Front shell of a child's infrared remote with five keys. Datum, mm: x from the middle, y up from the base, z forward of the seam.

- Board: 1.6 thick, front face z 7.6, y 33 to 86, up to 36 wide; 2 x 7 screws from behind at x/y 0/50.5 and ±8.6/82.
- Keys, centred on 0/67.5, with 0.2 clearance. Left and right: ±8.4/±8.6, ±13.5/±6.6, ±17/±3.2, ±18.2/0. Up and down: ±6.5/±2.6, ±4.6/±10, ±3.9/±2.2, 0/±4.6. Round key: 8.6 wide at 0/40. Their flanges rise to z 12.8 and stop there.
- Key mat: silicone, 1 thick on the board's front face, with a dome under each key. Its 4.9 hole fits round the shell's post at 0/50.5; its two horns pass outside the upper posts, from x ±11.3.
- Lamp: 3 mm at 0/83.5. Emitter: 5 mm, along y on the seam, out of the top.
- Rear shell: rim rebated 0.85 deep, 0.7 in from outside; seats for 2.3 x 8 screws at ±17.3/80.5 (z −1) and 0/14 (z −0.1).
- At most 65 wide, 105 high; grip under 50.
- Survives drops and a 110 N push.
- 200,000 yearly.

Keys and board are both held by this shell, so one piece sets the distance from key to contact. It is injection moulded in ABS with 1.5 mm walls; windows, posts and bosses all open along z.

Each key window has a sleeve that reaches back to z 12.8. The sleeve guides the key through a curved face of varying depth, and its end is the flat stop for the flange.

Three posts end at z 7.6 and carry the board. Their pilot holes go to z 13.5, half a millimetre past the screws' tips. Three more bosses meet the rear shell: two above the keys, with 1 mm spigots, and one near the base. The triangle holds both ends of the seam shut in a drop. A lip 0.75 mm high enters the rebate and keeps the thin rims in line.

The grip is about 44 mm across and the head 59 mm over its ears. The sides of the grip are ribbed. Half of a 5.1 mm bore at the top surrounds the emitter.

The part in build123d (millimetres):

```python
"""Remote front."""

import math
from bisect import bisect
from functools import cache
from itertools import accumulate
from build123d import *

WALL = 1.5
DRAFT = 1.0
RIB_DRAFT, POST_DRAFT = 0.6, 0.9
LIP = WALL / 2  # height and width of the lip between two shells
FAR = 50  # beyond every shell
PILOT_D = 1.8
BOSS_D = 4.8
SPIGOT, STUB_D = 1.0, 4.4  # the end of a boss, which enters the opposite well
GRIP = [(0, -18.3, 18.3, 13.5, 15, 3.2), (12, -20, 20, 14.8, 15.6, 3.1), (26, -21.2, 21.2, 15.5, 15.8, 3), (40, -20.3, 20.3, 15.4, 15.8, 3),
        (51, -18.7, 18.7, 14.6, 15.4, 3), (60, -18.2, 18.2, 13.8, 14.8, 3)]
GRIP_ENDS = ((4, "flat"), None)
KEY_HEAD = [(48, -20, 20, 15.4, 14.4, 2.8), (58, -24, 24, 17, 15.4, 3), (64, -26.4, 26.4, 17.8, 15.8, 3), (70, -27.2, 27.2, 18, 16, 3),
            (77, -26.3, 26.3, 17.5, 16.6, 3), (83, -23.8, 23.8, 15.8, 16.2, 2.9), (91.5, -20, 20, 13.3, 14.2, 2.6)]
KEY_HEAD_ENDS = ((4.5, "dome"), (5, "dome"))
KEY_Y = 67.5
DEMO_Y = 40
DEMO_D = 8.6
LAMP_Y = 83.5
KEY_PLATE = [(0, 80.3), (10, 79.7), (18, 75.8), (21.8, 67.5), (18, 59.2), (10, 55.3), (0, 54.7)]
SIDE_KEY = [(8.4, -8.6, 0), (8.4, 8.6, 0), (13.5, 6.6), (17, 3.2), (18.2, 0), (17, -3.2), (13.5, -6.6)]
UP_KEY = [(-6.5, 2.6, 0), (-4.6, 10, 0), (4.6, 10, 0), (6.5, 2.6, 0), (3.9, 2.2, 0), (0, 4.6), (-3.9, 2.2, 0)]
GRIP_PAD = [(27, 6.5, 0), (17, 7.5), (11.8, 15), (9.7, 26), (11.5, 37), (17, 46), (27, 50, 0)]
GRIP_GROOVES = [(14, 14.2), (21, 12.3), (28, 12), (35, 13.8)]  # y, and x of the inner end
REMOTE_CAP = [(0, 86.8), (10, 87), (18.5, 88, 0), (18.5, 95, 0)]
REMOTE_EAR = (6.5, 9.5)  # half height and half depth
LED_D, LAMP_D = 5, 3
BOARD_SCREW_D = 2
BOARD_T = 1.6
CELL_PITCH = 14.8
BAY_DEEP = 14.8
REMOTE_BAY = dict(cells=2, y=6, back=16.4, toes=(0,), block=[(17.5, 2.2, 3), (17.5, 65.2, 4), (7, 71.7, 4)],
                  contacts=[(-CELL_PITCH / 2, 0, 1), (CELL_PITCH / 2, 0, 1), (0, 1, 2)])
REMOTE_SCREWS = [(x, 80.5, -SPIGOT) for x in (17.3, -17.3)]
FLOOR_SCREW_Y = 14  # the third screw, under the cells
REMOTE_BOARD_Z, REMOTE_BOARD_HOLES = 6, [(0, 50.5), (8.6, 82), (-8.6, 82)]
KEY_FOOT = 11.6
KEY_FLANGE = 1.2


def tan(degrees):
    return math.tan(math.radians(degrees))


def both_ways(points):
    """A half outline and its mirror image."""
    return points + [(-p[0], *p[1:]) for p in reversed(points) if p[0]]


def flipped(points):
    return [(-p[0], *p[1:]) for p in points]


def shifted(points, x, y):
    return [(p[0] + x, p[1] + y, *p[2:]) for p in points]


def outline(points, grow=0.0, z=0.0):
    """A closed wire, grown outward. It runs smoothly through (x, y); (x, y, r) is a corner of that radius."""
    at = [Vector(p[0], p[1], z) for p in points]
    turn = math.copysign(1, sum(a.X * b.Y - a.Y * b.X for a, b in zip(at, at[1:] + at[:1])))
    ways = [(b - a).normalized() for a, b in zip(at, at[1:] + at[:1])]
    stops = []
    for k, (p, spot) in enumerate(zip(points, at)):
        come, go = ways[k - 1], ways[k]
        mitre = (come + go).cross(Vector(0, 0, turn)) / (1 + come.dot(go))
        spot += mitre * grow
        if len(p) > 2 and p[2]:
            convex = math.copysign(1, come.cross(go).Z * turn)
            radius, half = max(p[2] + convex * grow, 0.15), math.acos(come.dot(go)) / 2
            crest = spot + (go - come).normalized() * radius * (1 / math.cos(half) - 1)
            stops.append((spot - come * radius * math.tan(half), crest, spot + go * radius * math.tan(half)))
        else:
            stops.append((spot,) * (len(p) - 1))
    corners = [k for k, stop in enumerate(stops) if len(stop) > 1]
    if not corners:
        return Wire([Edge.make_spline([stop[0] for stop in stops], periodic=True)])
    edges = []
    for a, b in zip(corners, corners[1:] + [corners[0] + len(stops)]):
        if len(stops[a]) == 3:
            edges.append(Edge.make_three_point_arc(*stops[a]))
        run = [stops[a][-1], *(stops[k % len(stops)][0] for k in range(a + 1, b + 1))]
        edges.append(Edge.make_line(*run) if len(run) == 2 else Edge.make_spline(run))
    return Wire(edges)


def prism(points, z0, z1, grow=0.0, draft=DRAFT, true_at=None):
    """An outline drawn from z0 to z1; it narrows that way by the draft, and has its size at true_at."""
    first = grow + (abs(true_at - z0) * tan(draft) if true_at is not None else 0)
    if not draft:
        return Solid.extrude(Face(outline(points, grow, z0)), (0, 0, z1 - z0))
    return Solid.make_loft([outline(points, first, z0), outline(points, first - abs(z1 - z0) * tan(draft), z1)], ruled=True)


def post(x, y, d, z0, z1, draft=0.0):
    """A round post of diameter d at z0, which narrows toward z1 by the draft."""
    plane, long = Plane((x, y, z0), z_dir=(0, 0, z1 - z0)), abs(z1 - z0)
    return Solid.make_cone(d / 2, d / 2 - long * tan(draft), long, plane) if draft else Solid.make_cylinder(d / 2, long, plane)


def spun(points, axis, side, whole=False):
    """A profile in the parting plane, turned half round to that side. Whole, it has its seam on the other side."""
    face = Face(outline(points))
    if (face.center() - axis.position).cross(axis.direction).Z * side > 0:
        axis = Axis(axis.position, -axis.direction)
    return Solid.revolve(face.rotate(axis, -90), 360, axis) if whole else Solid.revolve(face, 180, axis)


def joined(first, *others):
    return first.fuse(*others) if others else first


def common(a, b):
    solids = (a & b).solids()
    return solids[0] if len(solids) == 1 else Compound(solids)


def section(y, x0, x1, depth, n, side, lean, tilt, past):
    """Half a superellipse of fullness n at height y. Its flanks lean in by the draft, and its plane is tilted likewise."""
    x, half, lean = (x0 + x1) / 2, (x1 - x0) / 2, min(lean * depth, 0.3 * (x1 - x0))
    turns = [k * math.pi / 200 for k in range(201)]
    rise = [math.sin(t) ** (2 / n) if 0 < k < 200 else 0 for k, t in enumerate(turns)]
    high = [(depth + past) * r - past for r in rise]
    fine = [(x + (half - lean * r) * math.copysign(abs(math.cos(t)) ** (2 / n), math.cos(t)), y + tilt * h, side * h) for t, r, h in zip(turns, rise, high)]
    run = [0, *accumulate(math.dist(a, b) for a, b in zip(fine, fine[1:]))]
    spots = [(bisect(run, s := run[-1] * k / 12) - 1, s) for k in range(1, 12)]
    points = [fine[0], *(tuple(a + (b - a) * (s - run[i]) / (run[i + 1] - run[i]) for a, b in zip(fine[i], fine[i + 1])) for i, s in spots), fine[-1]]
    ways = [Vector(-lean, way * tilt * depth, way * side * depth).normalized() * (run[-1] / 12) for way in (1, -1)]
    return Wire([Edge.make_spline(points, ways, parameters=list(range(13)), scale=False), Edge.make_line(fine[-1], fine[0])])


def closed_end(row, depth, how):
    """Rows that close an end over that depth, as a dome or as a flat with an edge of that radius."""
    y, x0, x1, deep, n = row
    x, rows = (x0 + x1) / 2, []
    for f in (0.15, 0.3, 0.45, 0.6, 0.7, 0.8, 0.87, 0.93, 0.97):
        keep, edge = (f, 0) if how == "dome" else (1, abs(depth) * (1 - f))
        rows.append((y + depth * (1 - math.sqrt(1 - f * f)), x + (x0 - x) * keep + edge, x + (x1 - x) * keep - edge, deep * keep - edge, n))
    return rows


def even(rows, count):
    """Rows at even steps, on curves that pass through the given ones and never overshoot them."""
    steps = [math.hypot(b[0] - a[0], max(abs(v - u) for u, v in zip(a[1:4], b[1:4]))) for a, b in zip(rows, rows[1:])]
    rates = [[(v - u) / h for u, v in zip(a, b)] for a, b, h in zip(rows, rows[1:], steps)]
    slopes = [rates[0], *([2 * p * q / (p + q) if p * q > 0 else 0 for p, q in zip(a, b)] for a, b in zip(rates, rates[1:])), rates[-1]]
    out = []
    for i in range(count):
        s, k = i * sum(steps) / (count - 1), 0
        while k < len(steps) - 1 and s > steps[k]:
            s, k = s - steps[k], k + 1
        t, h = s / steps[k], steps[k]
        out.append([(1 + 2 * t) * (1 - t) ** 2 * a + t * (1 - t) ** 2 * h * p + t * t * (3 - 2 * t) * b + t * t * (t - 1) * h * q
                    for a, b, p, q in zip(rows[k], rows[k + 1], slopes[k], slopes[k + 1])])
    return out


def body(rows, ends, side, inset=0.0, past=0.0):
    return lofted(tuple(rows), ends, side, round(inset, 3), past)


@cache
def lofted(rows, ends, side, inset, past):
    """The half of a smooth body on that side, lofted upward through its rows. With inset it lies so far under the skin; it reaches past the parting plane by past."""
    rows = [(*r[:3], r[3] if side > 0 else r[4], r[5]) for r in rows]
    near = [(rows[max(k - 1, 0)], rows[min(k + 1, len(rows) - 1)]) for k in range(len(rows))]
    rows = [(r[0], *(r[i] + way * inset * math.hypot(1, (b[i] - a[i]) / (b[0] - a[0])) for i, way in ((1, 1), (2, -1), (3, -1))), r[4]) for r, (a, b) in zip(rows, near)]
    for way, how in zip((1, -1), ends):
        first, *rest = rows[::way]
        first = (first[0] + way * (inset if how else -abs(inset) / 2), *first[1:])
        rows = ((closed_end(first, way * max(how[0] - inset, 1), how[1]) if how else [first]) + rest)[::way]
    rows = even(rows, min(max(round((rows[-1][0] - rows[0][0]) / 3.5), 12), 22))
    near = [(rows[max(k - 1, 0)], rows[min(k + 1, len(rows) - 1)]) for k in range(len(rows))]
    steep = [min(math.hypot(1, max(abs(b[1] - a[1]), abs(b[2] - a[2])) / (b[0] - a[0])), 4) for a, b in near]
    tilts = [tan(1.2) * (1 - 2 * k / (len(rows) - 1)) for k in range(len(rows))]
    return Solid.make_loft([section(*r, side, tan(1.5) * s, t, past) for r, s, t in zip(rows, steep, tilts)])


def pad(skin, points, side, level, grow=0.0, draft=2.0):
    """A raised panel: what an outline cuts from a skin that stands proud. The outline has its size at the level of the skin."""
    return common(skin, prism(points, -3 * side, FAR * side, grow, draft, level * side))


@cache
def remote_body(side, inset=0.0, past=0.0):
    parts = [body(GRIP, GRIP_ENDS, side, inset, past), body(KEY_HEAD, KEY_HEAD_ENDS, side, inset, past)]
    return joined(*parts) if side > 0 else joined(*parts, bay_block(REMOTE_BAY, inset))


def remote_trim(side):
    """Ribbed grips, ears, cap and, in front, the key plate."""
    head = lambda rise: body(KEY_HEAD, KEY_HEAD_ENDS, side, -rise)
    grooves = [prism([(x, y - 1.1, 1), (30, y - 0.4, 0), (30, y + 1.8, 0), (x, y + 1.1, 1)], -side, 20 * side, draft=-RIB_DRAFT, true_at=6 * side) for y, x in GRIP_GROOVES]
    grip = pad(body(GRIP, GRIP_ENDS, side, -0.7), GRIP_PAD, side, 12).cut(*grooves)
    tall, deep = REMOTE_EAR
    oval = Matrix([[1, 0, 0, 0], [0, 1, 0, KEY_Y + 2], [0, 0, deep / tall, 0], [0, 0, 0, 1]])
    ears = [spun([(x0, 0, 0), (x0, r, 0), (x1 - 0.3, r - 0.3, 0.8), (x1, 0, 0)], Axis.X, side).transform_geometry(oval)
            for x0, x1, r in ((24, 27.7, tall), (25, 29.3, tall / 2))]
    trim = [grip, *ears]
    trim += [part.mirror(Plane.YZ) for part in trim] + [pad(head(0.5), both_ways(REMOTE_CAP), side, 10)]
    if side > 0:
        trim.append(common(head(0.7), prism(both_ways(KEY_PLATE), 8, 22, draft=6, true_at=17)))
    return trim


def bay_block(bay, inset=0.0):
    """The flat back that holds a battery bay."""
    return prism(both_ways(bay["block"]), -2, inset - bay["back"], -inset)


def bosses(screws, side, shoulder=0.0, d=BOSS_D):
    """Screw bosses, to be left standing in a room."""
    return [post(x, y, d, max(meet, shoulder) * side, FAR * side, -POST_DRAFT) for x, y, meet in screws]


def stubs(screws, side, shoulder=0.0):
    """The ends of bosses that reach into the other shell."""
    return [post(x, y, STUB_D - 0.1, meet * side, (shoulder + 0.5) * side, -POST_DRAFT) for x, y, meet in screws if meet < shoulder]


def pilots(screws, side, deep, d=PILOT_D):
    return [post(x, y, d + 0.15, (meet - 1) * side, (meet + deep) * side, POST_DRAFT) for x, y, meet in screws]


def seam_slab(half, z0, z1):
    """The parting face of a front half, given a thickness."""
    return joined(*(Solid.extrude(Pos(0, 0, z0) * face, (0, 0, z1 - z0)) for face in half.faces().filter_by(Plane.XY) if abs(face.center().Z) < 1e-4))


def lip(front):
    return seam_slab(front(1, WALL - LIP + 0.05), -LIP, 0.3)


def bore_y(d, y0, y1):
    return Solid.make_cylinder(d / 2, y1 - y0, Plane((0, y0, 0), x_dir=(1, 0, 0), z_dir=(0, 1, 0)).rotated((0, 30, 0)))


def bay_floor(bay):
    return BAY_DEEP - bay["back"]


def plan(points):
    return [(p[0], -p[1], *p[2:]) for p in points]


def key_outlines():
    return [shifted(points, 0, KEY_Y) for points in (SIDE_KEY, flipped(SIDE_KEY), UP_KEY, plan(UP_KEY))]


def key_windows(grow=0.0, z0=10.0, z1=22.0, draft=RIB_DRAFT):
    return [*(prism(points, z0, z1, grow + 0.2, draft) for points in key_outlines()), post(0, DEMO_Y, DEMO_D + 0.4 + 2 * grow, z0, z1, draft)]


def emitter_hole(grow=0.0):
    return bore_y(LED_D + 0.1 + 2 * grow, 88, 94)


@cache
def make_remote_front():
    board, floor = REMOTE_BOARD_Z + BOARD_T, [(0, FLOOR_SCREW_Y, bay_floor(REMOTE_BAY) + WALL)]
    standoffs = [(x, y, board) for x, y in REMOTE_BOARD_HOLES]
    with BuildPart() as shell:
        add([remote_body(1), *remote_trim(1), lip(remote_body)])
        add(remote_body(1, WALL, 1.5).cut(*bosses(REMOTE_SCREWS + floor + standoffs, 1), *key_windows(1.1, KEY_FOOT + KEY_FLANGE, 22, -RIB_DRAFT)), mode=Mode.SUBTRACT)
        add(stubs(REMOTE_SCREWS, 1))
        add([*key_windows(), emitter_hole(), post(0, LAMP_Y, LAMP_D + 0.15, 11, 20), *pilots(REMOTE_SCREWS, 1, 9.5), *pilots(floor, 1, 10), *pilots(standoffs, 1, 5.9, 0.78 * BOARD_SCREW_D)], mode=Mode.SUBTRACT)
    return shell.part


result = make_remote_front()
```
